A micro servo needs its base closed and its lead held. Take the seam to the middle case as z 0, with z up and x, y from the case centre. That case is 23 x 12.2 mm, with locating tongues reaching 0.6 mm down. One stands at the middle of each wall, 0.45 mm thick and 0.65 mm in from the outside, 8 mm long on the long sides and 4 mm on the ends.

The board is 20.2 x 9.6 mm, centred, with 2.65 mm chamfers at its corners. The board's underside is at z -3.0, with solder tips down to z -3.6. On top of it stands the motor, 10 mm across with two flats 8 mm apart that face the end walls, at x 6.2, y 0, which reaches down to z -2.2. The lead is three 1.3 mm cores side by side, lying against the board and leaving at the -x end. Ribs above back the board from x -10.1 to -9.3. Buyers pull the lead with 10 N, and the solder must not feel it.

Four screws, 1.2 x 19 mm with 1.9 x 0.6 mm heads, go up at x ±9.9, y ±4.5. They must reach at least 3 mm into the top cover, which begins at z 11. Heads may not stand proud.

There is 8 mm of room below the seam. The mould may have one slide. We need 500,000 a year.

The lead decides this cover. Its slot, 4.1 x 1.4 mm, passes the three cores through the end wall. Right behind it a jaw rises to 1.0 mm below the board, so 1.3 mm cores are squeezed by 0.3 mm where the ribs back the board. A pull then ends at the jaw instead of the solder; the 10 N still has to be tried.

The cover is moulded in ABS, 5.5 mm high with a 1.1 mm floor. The slot lies across the draw and uses the one slide, which also forms the shallow panel round it.

Corner recesses 0.7 mm deep hide the 0.6 mm screw heads and put their seats at z -4.8. That leaves 19 - 4.8 - 11 = 3.2 mm in the top cover. Inside, the floor steps up over each recess to keep 1.1 mm of wall. Four ledges stop 0.1 mm below the board, so they support it without forcing it up.

The part in build123d (millimetres):

```python
"""Bottom cover. Here z 0 is its underside, so the seam to the middle case lies at z 5.5."""

import math
from build123d import *

LENGTH, WIDTH = 23, 12.2
LOWER_SEAM = 5.5
UPPER_SEAM = 16.5
CORNER_R = 0.9
EDGE_R = 0.25
SEAM_BREAK = 0.08
DRAFT = 0.5
WALL, FLOOR, DECK, RIB, INSIDE_R = 1.1, 1.1, 1.2, 0.9, 0.3
ROUND_ROOM_R = 5.15  # the walls thin to this round the motor
TONGUE, TONGUE_HIGH, TONGUE_PLAY, SIDE_TONGUE_LONG, END_TONGUE_LONG = 0.45, 0.6, 0.03, 8, 4  # locate the covers
DECK_UNDER = UPPER_SEAM - DECK
LEAD_IN = 0.3
LINE_WIDE, LINE_DEEP = 0.15, 0.08  # the fine line along the middle of the base and up the motor's end wall
SCREW_X, SCREW_Y = 9.9, 4.5
RECESS_R, RECESS_DEEP = 1.05, 0.7
POST_R = 1.45
CLEAR_D = 1.3
CORE_D = 1.3
PANEL_WIDE, PANEL_HIGH, PANEL_DEEP, PANEL_LOW = 6.4, 2.6, 0.2, 1.1
SLOT_WIDE, SLOT_HIGH, BROW = 4.1, 1.4, 0.3
JAW_REACH = 1.15
PINCH = 0.3
JAW_X = WALL + JAW_REACH - LENGTH / 2
MOTOR_CENTRES, CENTRES = 5.6, 6
OUTPUT_X = -5.4
PIN_X = OUTPUT_X + CENTRES
MOTOR_X = PIN_X + MOTOR_CENTRES
END_PLAY = 0.08
SEAT_PLAY = 0.06
MOTOR_LONG = 12
BOARD_THICK = 0.8
BOARD_Z = DECK_UNDER - MOTOR_LONG - BOARD_THICK
LEDGE_X, LEDGE_REACH, LEDGE_GAP = (-1.9, 3.6), 0.7, 0.1
SLOT_Z = BOARD_Z - CORE_D / 2
UP = (Align.CENTER, Align.CENTER, Align.MIN)
DOWN = (Align.CENTER, Align.CENTER, Align.MAX)
SCREW_PLACES = [(x, y) for x in (-SCREW_X, SCREW_X) for y in (-SCREW_Y, SCREW_Y)]


def level(z):
    return Plane.XY.offset(z)


def rim_at(part, z):
    """The edges that lie level at height z."""
    return part.edges().filter_by(lambda edge: all(abs((edge @ t).Z - z) < 1e-4 for t in (0, 0.5, 1)))


def case_outline(z, radius=CORNER_R):
    with BuildSketch(level(z)) as outline:
        RectangleRounded(LENGTH, WIDTH, radius)
    return outline.sketch


def corner_blocks(z, radius):
    """The four corners of the case, each reaching radius past its screw."""
    with BuildSketch(level(z)) as blocks:
        with GridLocations(LENGTH + 4, WIDTH + 4, 2, 2):
            RectangleRounded(LENGTH + 4 - 2 * (SCREW_X - radius), WIDTH + 4 - 2 * (SCREW_Y - radius), radius)
    return blocks.sketch


def room_outline(z, *axes):
    """The room inside the walls and screw posts, hollowed out round what stands on axes, here the motor."""
    with BuildSketch(level(z)) as room:
        with Locations((WALL, 0)):
            Rectangle(LENGTH, WIDTH - 2 * WALL)
        add(corner_blocks(0, POST_R), mode=Mode.SUBTRACT)
        with Locations(*[(x, 0) for x in axes]):
            Circle(ROUND_ROOM_R)
        with Locations((-WALL, 0)):
            Rectangle(LENGTH, WIDTH, mode=Mode.INTERSECT)
        # Rounded corners
        for amount in (-2 * INSIDE_R, 3 * INSIDE_R, -INSIDE_R):
            offset(amount=amount, mode=Mode.REPLACE)
    return room.sketch


def drafted(outline, amount, radius):
    """The outline drawn up or down by amount, narrowing by the mould's draft, with its far end rounded."""
    with BuildPart() as body:
        extrude(outline, amount)
        draft(body.faces().filter_by(Plane.XY, reverse=True), level(outline.face().center().Z), math.copysign(DRAFT, amount))
        fillet(rim_at(body, outline.face().center().Z + amount), radius)
    return body.part


def screw_ways(z, amount):
    """Cored ways for the screws, which widen from z."""
    with BuildPart() as ways:
        with Locations(*[(x, y, z) for x, y in SCREW_PLACES]):
            wide = CLEAR_D / 2 + abs(amount) * math.tan(math.radians(DRAFT))
            Cone(*((CLEAR_D / 2, wide) if amount > 0 else (wide, CLEAR_D / 2)), abs(amount), align=UP if amount > 0 else DOWN)
    return ways.part


def way_mouths(z):
    """Each screw way lies open to the room, so that the mould's core carries its long pin."""
    with BuildSketch(level(z)) as mouths:
        for x, y in SCREW_PLACES:
            with Locations(Location((x, y), math.degrees(math.atan2(y, x - math.copysign(MOTOR_X, x))))):
                Rectangle(POST_R + 0.3, CLEAR_D - 0.1, align=(Align.MAX, Align.CENTER))
    return mouths.sketch


def tongue_outline(z, play=0):
    """Four tongues along the inside of the walls; with play, the rebates that take them."""
    run_on = 2 * LEAD_IN * bool(play)
    with BuildSketch(level(z)) as tongues:
        with GridLocations(0, WIDTH - 2 * WALL + TONGUE, 1, 2):
            Rectangle(SIDE_TONGUE_LONG + run_on, TONGUE + 2 * play)
        with GridLocations(LENGTH - 2 * WALL + TONGUE, 0, 2, 1):
            Rectangle(TONGUE + 2 * play, END_TONGUE_LONG + run_on)
    return tongues.sketch


def end_line(z, amount):
    """The fine line on the motor's end wall, which leans with the wall's draft."""
    floor, lean = LENGTH / 2 - LINE_DEEP, abs(amount) * math.tan(math.radians(DRAFT))
    with BuildPart() as line:
        with BuildSketch(Plane.XZ):
            corners = [(floor, z), (floor + WALL, z), (floor + WALL, z + amount), (floor - lean, z + amount)]
            Polygon(*corners[:: 1 if amount > 0 else -1], align=None)
        extrude(amount=LINE_WIDE / 2, both=True)
    return line.part


end_wall, step_z = Plane.YZ.offset(-LENGTH / 2), RECESS_DEEP + WALL
with BuildPart() as cover:
    extrude(case_outline(LOWER_SEAM), -LOWER_SEAM, taper=DRAFT)
    fillet(rim_at(cover, 0), EDGE_R)
    chamfer(rim_at(cover, LOWER_SEAM), SEAM_BREAK)
    add(end_line(LOWER_SEAM, -LOWER_SEAM), mode=Mode.SUBTRACT)
    Box(LENGTH, LINE_WIDE, LINE_DEEP, align=UP, mode=Mode.SUBTRACT)
    # Room, with a step over each screw recess, and rebates
    with BuildPart(mode=Mode.SUBTRACT):
        add(drafted(room_outline(LOWER_SEAM, MOTOR_X), FLOOR - LOWER_SEAM, INSIDE_R))
        extrude(way_mouths(LOWER_SEAM), step_z - LOWER_SEAM, taper=DRAFT)
        extrude(corner_blocks(0, RECESS_R + WALL), step_z, mode=Mode.SUBTRACT)
    extrude(tongue_outline(LOWER_SEAM, TONGUE_PLAY), -TONGUE_HIGH - END_PLAY, mode=Mode.SUBTRACT)
    # Ledges under the board, and the lead's jaw
    with BuildSketch(level(FLOOR)):
        with Locations(*[(x, side * (WIDTH / 2 - WALL - LEDGE_REACH / 2 + 0.2)) for x in LEDGE_X for side in (-1, 1)]):
            Rectangle(RIB, LEDGE_REACH + 0.4)
    extrude(amount=BOARD_Z - LEDGE_GAP - FLOOR, taper=DRAFT)
    with Locations((JAW_X, 0, FLOOR)):
        Box(JAW_REACH, SLOT_WIDE, BOARD_Z - CORE_D + PINCH - FLOOR, align=(Align.MAX, Align.CENTER, Align.MIN))
    # Recesses and ways of the screws
    extrude(corner_blocks(0, RECESS_R), RECESS_DEEP, mode=Mode.SUBTRACT)
    add(screw_ways(RECESS_DEEP, LOWER_SEAM - RECESS_DEEP), mode=Mode.SUBTRACT)
    # Sunk panel, with a brow round the lead's slot
    with BuildSketch(end_wall):
        with Locations((0, PANEL_LOW + PANEL_HIGH / 2)):
            RectangleRounded(PANEL_WIDE, PANEL_HIGH, EDGE_R)
        with Locations((0, SLOT_Z)):
            SlotOverall(SLOT_WIDE + 2 * BROW, SLOT_HIGH + 2 * BROW, mode=Mode.SUBTRACT)
    extrude(amount=PANEL_DEEP, mode=Mode.SUBTRACT)
    with BuildSketch(end_wall):
        with Locations((0, SLOT_Z)):
            SlotOverall(SLOT_WIDE, SLOT_HIGH)
    extrude(amount=WALL + SEAT_PLAY, mode=Mode.SUBTRACT)

result = cover.part
```
